The tail cone of our aircraft is closed by a left and a right skin, each 1 mm thick, that meet along the belly. They need something behind the joint to be glued to, so that the cone resists twisting as a closed tube.

Take y aft from the front rotor axis and z above ground. The skin's inner face at the centreline is at z = 282 at y = 940, 288 at 1000, 331 at 1360 and 365 at 1724. A wall's rear face stands at y = 938. Bulkheads 4 mm thick stand at y = 1000, 1360 and 1724. They will be notched to suit your part, up to 10 mm wide and 15 mm deep.

When the tail's two sides are loaded against each other, the joint carries a shear of about 3.5 N per mm of length. The inside stays dry. Six craft a year, one each.

This is a glue land, so its width comes first. A 6 mm strip gives each skin nearly 3 mm. At 3.5 N/mm the glue sees about 1.2 MPa, which is modest for a bonded joint.

Birch plywood bonds well and is cut flat on the laser. Stood on edge, its profile can follow the belly line exactly, so nothing has to be bent. The skins then sit on the laser-cut edge, so its char must be sanded off before gluing, or the bond is weak. The strip is 9 mm deep, enough to handle and to hold the curve between bulkheads, while the notches stay shallow.

It runs from y = 940, 2 mm behind the wall, to 1726 at the rear face of the last bulkhead. One piece therefore passes through all three notches, and the joint is backed along its whole length.

The model, in FreeCAD:

```python
"""Rear keel, drawn lying flat: x is the brief's y, y is the brief's z, and the seam runs over the middle of the thickness, at z = 3."""

import math
import FreeCAD as App
import Part
from FreeCAD import Vector

REAR_AXLE_Y = 900
BOND = 0.1
POD = [(-982, 0, 505, 505, 505), (-945, 102, 388, 562, 505), (-850, 182, 314, 632, 505), (-700, 250, 268, 698, 505),
       (-420, 305, 240, 776, 505), (-120, 315, 234, 814, 505), (258, 285, 238, 800, 505), (880, 203, 276, 675, 490),
       (1400, 135, 334, 584, 470), (1780, 100, 370, 554, 464), (2040, 66, 402, 524, 464), (2110, 54, 414, 512, 464)]
NOSE_Y = POD[0][0]
TAIL_Y = 1725
SHELL = 1
STEER_WEB_Y = 36
THICK_PLY = 6
PLY = 4
TAIL_FRAME_Y = TAIL_Y - 1
STRINGER_DEPTH = 9


def polar(r, angle):
    return r * math.cos(math.radians(angle)), r * math.sin(math.radians(angle))


def spaced(a, b, count):
    return [a + (b - a) * k / (count - 1) for k in range(count)]


def faired(rows, t):
    """The other columns at t, on smooth curves through the rows that never overshoot them."""
    k = min(max(sum(r[0] <= t for r in rows) - 1, 0), len(rows) - 2)
    steps = [b[0] - a[0] for a, b in zip(rows, rows[1:])]
    h, f, values = steps[k], (t - rows[k][0]) / steps[k], []
    for i in range(1, len(rows[0])):
        rates = [(b[i] - a[i]) / d for a, b, d in zip(rows, rows[1:], steps)]
        inner = [3 * (c + d) / ((c + 2 * d) / p + (2 * c + d) / q) if p * q > 0 else 0 for p, q, c, d in zip(rates, rates[1:], steps, steps[1:])]
        p, q = [rates[0], *inner, rates[-1]][k:k + 2]
        values.append((1 + 2 * f) * (1 - f) ** 2 * rows[k][i] + f * (1 - f) ** 2 * h * p + f * f * (3 - 2 * f) * rows[k + 1][i] + f * f * (f - 1) * h * q)
    return values


def inside(sizes, t, wall):
    """What is left of sizes(t) behind a wall that is measured square to the surface."""
    reached = [[v - across for v in sizes(t + along)] for across, along in (polar(wall, a) for a in range(-90, 91, 5))]
    return [min(column) for column in zip(*reached)]


def band(one, other):
    """A face between two smooth curves."""
    sides = []
    for side in (one, other[::-1]):
        curve = Part.BSplineCurve()
        curve.interpolate(side)
        sides.append(curve.toShape())
    return Part.Face(Part.Wire([sides[0], Part.LineSegment(one[-1], other[-1]).toShape(),
                                sides[1], Part.LineSegment(other[0], one[0]).toShape()]))


POD_BY_ROOT = [(math.sqrt(y - NOSE_Y), half, -belly, crown, mid) for y, half, belly, crown, mid in POD]


def pod_lines(y):
    return faired(POD_BY_ROOT, math.sqrt(max(y - NOSE_Y, 0)))


def pod_row(y, wall):
    half, depth, crown, _ = inside(pod_lines, y, wall)
    return half, -depth, crown


def plate(sketch, thick):
    return sketch.extrude(Vector(0, 0, thick))


def seam_height(y, way, depth=0):
    """Inside the crown's (1) or the belly's (-1) seam."""
    return (pod_row(y, SHELL + BOND)[2] if way > 0 else pod_row(y, SHELL + BOND / 5)[1]) - way * depth


way = -1
ends = (REAR_AXLE_Y + STEER_WEB_Y + PLY, TAIL_FRAME_Y + PLY / 2)

result = plate(band(*([Vector(y, seam_height(y, way, depth), 0) for y in spaced(*ends, 13)] for depth in (0, STRINGER_DEPTH))), THICK_PLY)
Part.show(result)
```
